A drone's retracting leg has two tubular struts. At the top of each, one part joins the strut to the leg's pivot pin and to the pin by which a link moves the leg.

Datum: the pivot's axis, in the strut's middle plane; z up along the strut, x outboard, in mm.

- Pivot pin: 10 diameter, at (0, 0). On it there is 10.9 of room between a bush collar, 16 across, and a clip, 14 across, 5.5 and 5.4 either side of the plane.
- Link pin: 10 diameter, parallel, at (-43, -15). A clip on it, 14 across, lies 5.4 from the plane, on the side away from the beam.
- Strut: tube of 22 outside, 0.6 wall, axis at x = -22, top at z = 5.5.
- Away from the pivot, a beam lies 14.5 inboard of the plane. Within 40 of the pivot it reaches no more than 12 below it.
- With the leg down the strut leans 27.5 degrees; it swings out 71 more. A plate lies 15 above the pivot.
- Hard landing: 226 N upward at the foot, 593 below the pivot; 1.47 kN on the link pin; 1.54 kN on the pivot.
- 200 a year.

Three axes have to stay true to each other under a landing, so I make one solid piece, milled from 6061-T6.

The strut goes 39.5 mm deep into a 22.1 mm bore, which gives the glue a long grip against bending. It stops on a ledge 2.5 mm thick with a 19 mm opening. An M3 bolt crosses it 25 mm below the pivot, parallel to the pins. There it passes through the sides of the tube that the landing doesn't stretch.

The barrel has a radius of 13.5 mm, trimmed to 25 mm across. The flats seat the bolt's head and nut, and clear the beam by 2 mm. The nut stands out further, but passes under the beam: through the whole swing the bolt stays at least 18 mm below the pivot.

A lug on each side carries a pin. Both are 10.6 mm thick, to turn freely in the 10.9 mm available. The fillets where they meet the barrel have a radius of only 3 mm. Fillets of 5 mm would reach further under the rims of the pivot's collar and the link pin's clip, and stand 0.19 mm proud there. That would take most of the 0.3 mm of play at the pivot, and more than the 0.1 mm of room at the link pin's clip. At 3 mm they stand only 0.01 mm proud. The eyes have a radius of 8 mm; 1.47 kN over the 3 mm left on each side of the link pin is only 23 MPa. Around the pivot nothing rises more than 8 mm, well under the plate.

CAD program (CadQuery, mm):

```python
"""Strut holder."""

from math import acos, atan2, cos, dist, pi, sin
import cadquery as cq

M3_CLOSE = 3.2
GLUE_GAP, LEAD_IN = 0.1, 0.5
REAMED_OVER = 0.03  # pins are ground bar, and run in holes reamed this much over
STRUT_D = 22
STRUT_X = -22
LEG_PIN_D = 10
HOLDER_R, HOLDER_TOP, HOLDER_FOOT, HOLDER_FLOOR, HOLDER_LUG = 13.5, 8, -34, 2.5, 10.6
HOLDER_WIDTH, HOLDER_EYE, HOLDER_BOLT_Z, HOLDER_WAY = 25, 8, -25, 19
LINK_PIN = (-43, -15)
STRUT_TOP = HOLDER_TOP - HOLDER_FLOOR


def outline(*corners):
    """The outline that a string takes anticlockwise round circles (x, y, radius); a negative radius is a hollow, 0 a sharp corner."""
    normals = [atan2(b[1] - a[1], b[0] - a[0]) - acos((a[2] - b[2]) / dist(a[:2], b[:2])) for a, b in zip(corners, corners[1:] + corners[:1])]

    def on(corner, angle):
        return corner[0] + corner[2] * cos(angle), corner[1] + corner[2] * sin(angle)

    sketch = cq.Workplane("XZ").moveTo(*on(corners[0], normals[-1]))
    for k, corner in enumerate(corners):
        arrive, leave = normals[k - 1], normals[k]
        if corner[2]:
            sweep = (leave - arrive) % (2 * pi) - (2 * pi if corner[2] < 0 else 0)
            sketch = sketch.threePointArc(on(corner, arrive + sweep / 2), on(corner, leave))
        sketch = sketch.lineTo(*on(corners[(k + 1) % len(corners)], leave))
    return sketch.close()


near, far = STRUT_X + HOLDER_R, STRUT_X - HOLDER_R
height = HOLDER_EYE - HOLDER_FOOT
foot = cq.Workplane("XY", origin=(STRUT_X, 0, HOLDER_FOOT))

holder = (
    foot.circle(HOLDER_R).extrude(height)
    .intersect(foot.rect(70, HOLDER_WIDTH).extrude(height))
    .union(foot.rect(62, HOLDER_LUG).extrude(height))
    .edges("|Z")
    .edges(cq.selectors.BoxSelector((far, -HOLDER_LUG / 2 - 1, HOLDER_FOOT), (near, HOLDER_LUG / 2 + 1, HOLDER_TOP)))
    .fillet(3)  # small, to clear the pivot's collar and the link pin's clip
)

side = (
    outline((far, HOLDER_FOOT, 0), (near, HOLDER_FOOT, 0), (near + 6, -20, -6), (0, 0, HOLDER_EYE), (far, HOLDER_TOP, 0), (*LINK_PIN, HOLDER_EYE))
    .pushPoints([(0, 0), LINK_PIN])
    .circle((LEG_PIN_D + REAMED_OVER) / 2)
    .pushPoints([(STRUT_X, HOLDER_BOLT_Z)])
    .circle(M3_CLOSE / 2)
    .extrude(HOLDER_WIDTH, both=True)
)
holder = holder.intersect(side)

# The strut's bore, from the foot up
bore = (
    foot.circle((STRUT_D + GLUE_GAP) / 2).extrude(STRUT_TOP - HOLDER_FOOT)
    .union(foot.circle(HOLDER_WAY / 2).extrude(height + 1))
)
holder = (
    holder.cut(bore)
    .faces("<Z")
    .edges(cq.selectors.NearestToPointSelector((STRUT_X, 0, HOLDER_FOOT)))
    .chamfer(LEAD_IN)
)

result = holder
```
